- A plate on the side of a robot's pedestal, which holds a low emergency stop button for a kneeling worker.
- Datum: the pedestal's middle (x) and the deck (height).
- The pedestal's top plate, from 180 to 195 mm, has M5 threads in its edge at x = -66, -8 and 68, height 187.5. The bottom plate has one at x = -102, height 7.5. Both edges are flush.
- The button needs a 22 mm panel hole. Its body reaches 45 mm inward, and Ø30 posts stand at x = ±113.
- The arm's Ø10 supply cable comes out through the plate's plane at x = 24, about 46 mm above the deck.
- The button may be struck with 100 N.
- One per robot, 50 a year.

A flat laser-cut sheet reaches all four threads, because both pedestal plates end in one plane. I use 5052 aluminium, 3 mm thick and anodised.

The button goes at x = 57, height 140, in a Ø22.5 hole. There its nut and body pass between the posts and stay below the top plate. A blow of 100 N acts 40 mm below that plate's lower edge. Even if only 80 mm of width bends, that is 4 N m on 120 mm³, or 33 MPa, so the plate doesn't give under the hand.

The main panel ends 72 mm above the deck, which leaves the supply cable its way out underneath. Only a leg 40 mm wide runs on down, from x = -112 to -72. Its screw in the bottom plate keeps the panel from swinging on its top row. It stops 1 mm short of the deck, so that it never carries weight. All corners are rounded by 4 mm.

The model, in CadQuery:

```python
"""Apron. Carries the front stop button; its y is the height above the deck."""

import cadquery as cq

CLEAR = {2.5: 2.9, 3: 3.4, 4: 4.5, 5: 5.5, 6: 6.6, 8: 9, 10: 11}
SWITCH_HOLE = 22.5
PEDESTAL_T = 15
PEDESTAL_H = 195
EDGE_HOLES = (-66, -8, 68)
APRON_T, APRON_X, APRON_Z, APRON_LEG = 3, (-142, 110), 72, (-112, -72)  # the plate down the far side, from the middle of the pedestal's underside
FRONT_STOP_AT = (57, 140)  # on the apron

APRON_SCREWS = [(x, PEDESTAL_H - PEDESTAL_T / 2) for x in EDGE_HOLES] + [(APRON_LEG[0] + 10, PEDESTAL_T / 2)]

(x0, x1), (a, b) = APRON_X, APRON_LEG
apron = (
    cq.Workplane("XY")
    .polyline([(x0, APRON_Z), (a, APRON_Z), (a, 1), (b, 1), (b, APRON_Z), (x1, APRON_Z), (x1, PEDESTAL_H), (x0, PEDESTAL_H)])
    .close()
    .extrude(APRON_T)
    .edges("|Z")
    .fillet(4)
    .faces(">Z")
    .workplane(origin=(0, 0, 0))
    .pushPoints(APRON_SCREWS)
    .hole(CLEAR[5])
    .faces(">Z")
    .workplane(origin=(0, 0, 0))
    .pushPoints([FRONT_STOP_AT])
    .hole(SWITCH_HOLE)
)

result = apron
```
